We need a plate that joins a gripper's round valve housing to its cylinder and passes air and switch leads between them. The datum is the hand's axis and the plate's lower face.

Above: housing, 63 mm across; M4 threads at (±19, ±19); 3 mm dowels 3 mm proud at (-26, 0) and (4, -24); opening air at (7, 0), closing air at (13, 0); a 29 × 9 mm slot for switches and leads, centred on (0, 10.9).

Below: cylinder body, 44 × 26 mm; recess 22.4 mm across, 2 mm deep; M5 threads at (17, -8) and (-17, 5); a 3 mm dowel 3 mm proud at (-17, -8); opening air at (7, 0), closing air at (18, 0), both with O-ring seats in the cylinder.

Air reaches 0.7 MPa. Two 4 mm switches must pass down at (±9, 10.9). Their leads then sit in grommets made for a 6 mm hole in a 1.5 mm wall, with 1 mm lips. One switch may stand 4.5 mm up into the plate. The cylinder is fitted first. Yearly need: 1,500.

The switch that stands up into the plate settles its thickness: 4.5 mm for the switch, 1 mm for the grommet's lip and a 1.5 mm web make 7 mm. The web lies at the top face, with an 8.5 mm opening below it.

I turn the plate in 6061 together with its 22.34 mm register, then drill it from both faces and the rim. The register is 1.8 mm high, so the flat faces seat first.

Opening air goes straight through. Closing air has to move 5 mm sideways, so a cross drilling from the rim joins its two holes and a pressed ball closes the outer end. O-ring seats surround the holes at the top face.

The M5 screws have low heads (DIN 6912, 3.5 mm high), which sink from above; the M4 heads sink from below, outside the cylinder's outline, so each joint can be tightened in turn. A 4.5 mm deep pocket saves weight.

CAD program (build123d, mm):

```python
"""Adapter plate."""

from dataclasses import dataclass
from math import radians, tan
from build123d import *

SIDES = (1, -1)
UP = (0, 0, 1)
DOWN = (0, 0, -1)
RIGHT = (1, 0, 0)
LEFT = (-1, 0, 0)
BACK = (0, 1, 0)
DRILL_POINT = 140
EDGE = 0.3
END_PLAY = 0.2  # behind a pilot or an insert, so that the bolted faces meet first
ADAPTER_H = 7
BASE_D = 63
BASE_R = BASE_D / 2
DOWEL_D = 3
DOWEL_PROUD = 3
DOWEL_PLAY = 0.05
AIRWAY_D = 2.2
PLUG_SEAT_D = 2.3
OPEN_X, CLOSE_X, CLOSE_BODY_X = 7, 13, 18  # upright airways
HOLLOW_R = 3.5
ADAPTER_SCREWS, SHORT_SCREW = [(19, 19), (-19, 19), (-19, -19)], (19, -19)  # the housing's thread for the last one is only 5.1 deep, so it takes a shorter screw
BOTTOM_DOWELS = [(-26, 0), (4, -24)]
ADAPTER_SEAT, CROSSING_Z = 5, 4
BODY_SCREWS, BODY_SEAT, BODY_DOWEL = [(17, -8), (-17, 5)], 3.8, (-17, -8)
REGISTER_D, REGISTER_DEPTH = 22.4, 2
REGISTER_H = REGISTER_DEPTH - END_PLAY
LEAD_HOLE_D = 6
WEB_T = 1.5
WEB_Z = ADAPTER_H - WEB_T  # under the web a switch has room to be set for the end of the closing stroke
GROMMET_ROOM_D = 8.5
ADAPTER_HOLLOW = (-13, 10.5, -20.5, -4.5, 4.5)  # lightening
RING_SEAT_D, RING_SEAT_DEPTH = 5, 0.78  # for O-rings 3 x 1
BODY_T = 26
GROOVE_X = 9
GROOVE_Y = BODY_T / 2 - 2.1
LEAD_HOLES = [(s * GROOVE_X, GROOVE_Y) for s in SIDES]


@dataclass
class Drilling:
    """A hole from its mouth inward. cbore, ream and thread are (diameter, depth); mouth is the chamfer on the fit or thread; flat has no drill point."""
    at: tuple
    along: tuple
    d: float
    depth: float
    through: bool = False
    cbore: tuple = None
    ream: tuple = None
    thread: tuple = None
    mouth: float = 0
    flat: bool = False

    def outline(self):
        points, top = [(0, -1)], 0
        if self.cbore:
            top = self.cbore[1]
            points += [(self.cbore[0] / 2, -1), (self.cbore[0] / 2, top)]
        wide, length = self.ream or self.thread or (self.d, self.depth)
        if not self.cbore:
            points.append((wide / 2 + self.mouth, -1))
        points += [(wide / 2 + self.mouth, top), (wide / 2, top + self.mouth), (wide / 2, length)]
        if length < self.depth:
            points += [(self.d / 2, length), (self.d / 2, self.depth)]
        points.append((0, self.depth + (0 if self.through or self.flat else point_of(self.d))))
        return list(dict.fromkeys(points))


def point_of(d):
    return d / 2 / tan(radians(DRILL_POINT / 2))


def reamed(at, along, d, length, through=False):
    return Drilling(at, along, round(d - 0.21, 1), length + (0 if through else 0.8), through, ream=(round(d, 2), length), mouth=EDGE)


def airway(at, along, depth, plugged=False, sealed=False):
    return Drilling(at, along, AIRWAY_D, depth, ream=(PLUG_SEAT_D, 3) if plugged else None, cbore=(RING_SEAT_D, RING_SEAT_DEPTH) if sealed else None)


ADAPTER_HOLES = {
    "housing screws": [Drilling((x, y, 0), UP, 4.5, ADAPTER_H, True, cbore=(8, ADAPTER_SEAT)) for x, y in [*ADAPTER_SCREWS, SHORT_SCREW]],
    "body screws": [Drilling((x, y, ADAPTER_H), DOWN, 5.5, ADAPTER_H, True, cbore=(9, BODY_SEAT)) for x, y in BODY_SCREWS],
    "dowels": [reamed((x, y, z), way, DOWEL_D + DOWEL_PLAY, DOWEL_PROUD + 0.5) for places, z, way in ((BOTTOM_DOWELS, ADAPTER_H, DOWN), ([BODY_DOWEL], 0, UP)) for x, y in places],
    "lead holes": [Drilling((x, y, ADAPTER_H), DOWN, LEAD_HOLE_D, ADAPTER_H, True) for x, y in LEAD_HOLES],
    "opening airway": [Drilling((OPEN_X, 0, ADAPTER_H), DOWN, AIRWAY_D, ADAPTER_H + REGISTER_H, True, cbore=(RING_SEAT_D, RING_SEAT_DEPTH))],
    "closing airways": [airway((CLOSE_X, 0, ADAPTER_H), DOWN, ADAPTER_H - CROSSING_Z + 1.3, sealed=True), airway((CLOSE_BODY_X, 0, 0), UP, CROSSING_Z + 0.5)],
    "crossing": [airway((BASE_R, 0, CROSSING_Z), LEFT, BASE_R - CLOSE_X + 0.5, plugged=True)],
}


def drill(holes):
    """Cuts a table of holes from the part that is being built."""
    for group in holes.values():
        for hole in group:
            along = Vector(hole.along)
            across = Vector(BACK if along.X else RIGHT)
            plane = Plane(hole.at, x_dir=across, z_dir=across.cross(along))
            revolve(profile(hole.outline(), plane), Axis(hole.at, along), mode=Mode.SUBTRACT)


def profile(corners, plane=Plane.XY):
    """A closed sketch through corners (x, y) or (x, y, radius)."""
    with BuildSketch(plane) as sketch:
        with BuildLine():
            Polyline([c[:2] for c in corners], close=True)
        make_face()
        for c in corners:
            if len(c) > 2:
                fillet(sketch.vertices().sort_by_distance((c[0], c[1], 0))[0], c[2])
    return sketch.sketch


def disc_rim(height):
    return [(BASE_R - EDGE, 0), (BASE_R, EDGE), (BASE_R, height - EDGE), (BASE_R - EDGE, height)]


REGISTER_R = (REGISTER_D - 0.06) / 2
ADAPTER_TURNED = [(REGISTER_R - EDGE, -REGISTER_H), (REGISTER_R, EDGE - REGISTER_H), (REGISTER_R, 0), *disc_rim(ADAPTER_H)]


def cut_hollow(hollow, z, way):
    left, right, front, back, depth = hollow
    with BuildSketch(Plane.XY.offset(z)) as sketch:
        with Locations(((left + right) / 2, (front + back) / 2)):
            RectangleRounded(right - left, back - front, HOLLOW_R)
    extrude(sketch.sketch, depth, dir=way, mode=Mode.SUBTRACT)


with BuildPart() as plate:
    revolve(profile([(0, -REGISTER_H), *ADAPTER_TURNED, (0, ADAPTER_H)], Plane.XZ))
    cut_hollow(ADAPTER_HOLLOW, ADAPTER_H, DOWN)
    drill(ADAPTER_HOLES)
    with BuildSketch(Plane.XY.offset(WEB_Z)):
        with Locations(LEAD_HOLES):
            Circle(GROMMET_ROOM_D / 2)
    extrude(amount=-WEB_Z - REGISTER_H, mode=Mode.SUBTRACT)

result = plate.part
```
